We need the floor of a robotic hand's forearm, 100 a year. It closes a round sleeve of 68 mm bore, flush with the sleeve's lower edge, so that the hand can stand on a table. It is also what the hand hangs on when a stand is used: four M3 bolts come up from below on a 50 mm circle, at 45° to the x-axis.

Inside the sleeve, three bosses of 6 mm with pilots for 2 mm tapping screws stand on a 30.5 mm radius at 0°, 120° and 240°. Their lower faces are 3 mm above the table. Loose leads hang down to 8 mm above the table.

The worst load is a 10 N knock at a fingertip, 306 mm up. The bolts get undone and done up often, indoors.

The knock makes 10 × 306 = 3.1 N m, which has to pass from four bolts to three screws further out. The bolts are also used often, so they need metal threads. I print the disc flat in PETG, which takes heat-set inserts.

It is 67.6 mm across, for 0.2 mm of play a side, and 3 mm thick at the rim to fill the height under the bosses. The middle is only 1.4 mm. A ring 2 mm wide and 6 mm high runs through the four insert bosses and leads the bolts' pull round to the screws.

The inserts go in from above. Below each, the hole narrows from 4 to 3.4 mm, so a bolt can't draw its insert out through the floor. The screw heads sit in pockets 1.8 mm deep, clear of the table, with 1.2 mm of plastic over them.

The part in OpenSCAD (millimetres):

```openscad
// Base disc. Closes the sleeve, and takes four M3 bolts from below.

$fn = 180;

WALL = 2;
PLAY = 0.2;
HEAD_H = 1.65;
CLEAR_D = 2.3;
SEAT_D = 4.4;
SLEEVE_R = 36;
SCREW_CIRCLE = 30.5;
BASE_ANGLES = [0, 120, 240];
BASE_T = 3;
BASE_FLOOR = 1.4;
BOLT_CIRCLE = 50;
INSERT_D = 4;
INSERT_L = 4;
eps = 0.01;

module on_circle(angles, r) {
    for (angle = angles)
        rotate([0, 0, angle]) translate([r, 0, 0]) children();
}

module bolt_places() {
    on_circle([45, 135, 225, 315], BOLT_CIRCLE / 2) children();
}

module chamfered_disc(r, h, c) {
    rotate_extrude()
        polygon([[0, 0], [r - c, 0], [r, c], [r, h - c], [r - c, h], [0, h]]);
}

difference() {
    union() {
        difference() {
            union() {
                chamfered_disc(SLEEVE_R - WALL - PLAY, BASE_T, 0.4);
                // a ring leads the bolts' pull to the screws
                translate([0, 0, BASE_FLOOR])
                    cylinder(r = BOLT_CIRCLE / 2 + 1.8, h = INSERT_L + 2 - BASE_FLOOR);
            }
            translate([0, 0, BASE_FLOOR])
                cylinder(r = BOLT_CIRCLE / 2 - 0.2, h = INSERT_L + 2);
        }
        bolt_places() cylinder(r = INSERT_D + 0.2, h = INSERT_L + 2);
    }

    bolt_places() {
        translate([0, 0, -eps]) cylinder(r = 1.7, h = INSERT_L + eps);
        translate([0, 0, 1]) cylinder(d = INSERT_D, h = INSERT_L + 1 + eps);
    }

    on_circle(BASE_ANGLES, SCREW_CIRCLE) {
        translate([0, 0, -eps]) cylinder(d = CLEAR_D, h = BASE_T + 2 * eps);
        translate([0, 0, -eps]) cylinder(d = SEAT_D, h = HEAD_H + 0.15 + eps);
    }
}
```
